Please design a post that does two jobs in a small warehouse robot: it spaces two floor plates, and it gives a removable panel something to screw to.

Datum is the lower plate's top face, on the post's axis. The upper plate's underside is at 150 mm. Both plates have a 6.6 mm hole on the axis for an M6 x 16 screw, and both are 4 mm thick.

At the front, a 3 mm bracket bears on the post 8.5 mm from the axis, with M4 x 12 screws at heights 36 and 116 mm. At the rear, a 2 mm panel bears at the same distance and uses only the upper screw. One post should serve both ends.

Allow for the whole 740 N of the loaded robot on one post, and a 100 N push on the panel at the upper screw. Each robot has four, so 800 a year. Indoor, dry.

The panel needs a flat to bear on, and hexagon bar brings it without milling. Bar of 17 mm across flats puts a face exactly 8.5 mm from the axis. I use 6061-T6: it is light, taps well and needs no coating indoors.

The bar is sawn, faced to 150 mm and tapped M6 at both ends, 16 mm deep. The two M4 holes run right through from flat to flat, so the post has no front or back and fits either end of the robot. They lie at 36 and 116 mm, well clear of the end threads. The post does have a top: the upper hole is 34 mm from its end and the lower one 36 mm, so a post put in upside down misses the screws by 2 mm. So a shallow spot on one flat, 8 mm from the upper end, marks the top. The 3.3 mm tapping drill makes it, 1 mm deep, in the same clamping as the cross holes, so that it can't land at the wrong end. It leaves 4.5 mm of metal to the M6 thread, and the marked flat may face either way.

The weakest section is at a cross hole: 250 − 4 x 17 = 182 mm². The full 740 N gives 4 MPa there. The 100 N push bends the post with 100 x 116 x 34 / 150 = 2,600 N mm, about 7 MPa at the upper hole. The size comes from the bearing face and the threads, and strength is no issue.

CAD program (CadQuery, mm):

```python
"""Gate post."""

import math

import cadquery as cq

PLATE_T = 4
PLATE_Z = 30
POST_L = 150
POST_D = 17
PLATE_TOP = PLATE_Z + PLATE_T
TAP_DEEP = 16  # blind M6 threads
GATE_ZS = (70, 150)
MARK_D, MARK_DEEP, MARK_Z = 3.3, 1, 142  # a drilled spot shows the upper end


def pillar(length):
    return (
        cq.Workplane("XY")
        .polygon(6, POST_D / math.cos(math.pi / 6))
        .extrude(length)
        .faces(">Z")
        .workplane()
        .hole(6, TAP_DEEP)
        .faces("<Z")
        .workplane()
        .hole(6, TAP_DEEP)
    )


gate_holes = (
    cq.Workplane("XZ")
    .pushPoints([(0, z - PLATE_TOP) for z in GATE_ZS])
    .circle(2)
    .extrude(POST_D, both=True)
)
mark = (
    cq.Workplane("XZ", origin=(0, -POST_D / 2, MARK_Z))
    .circle(MARK_D / 2)
    .extrude(-MARK_DEEP)
)
post = pillar(POST_L).cut(gate_holes).cut(mark)

result = post
```
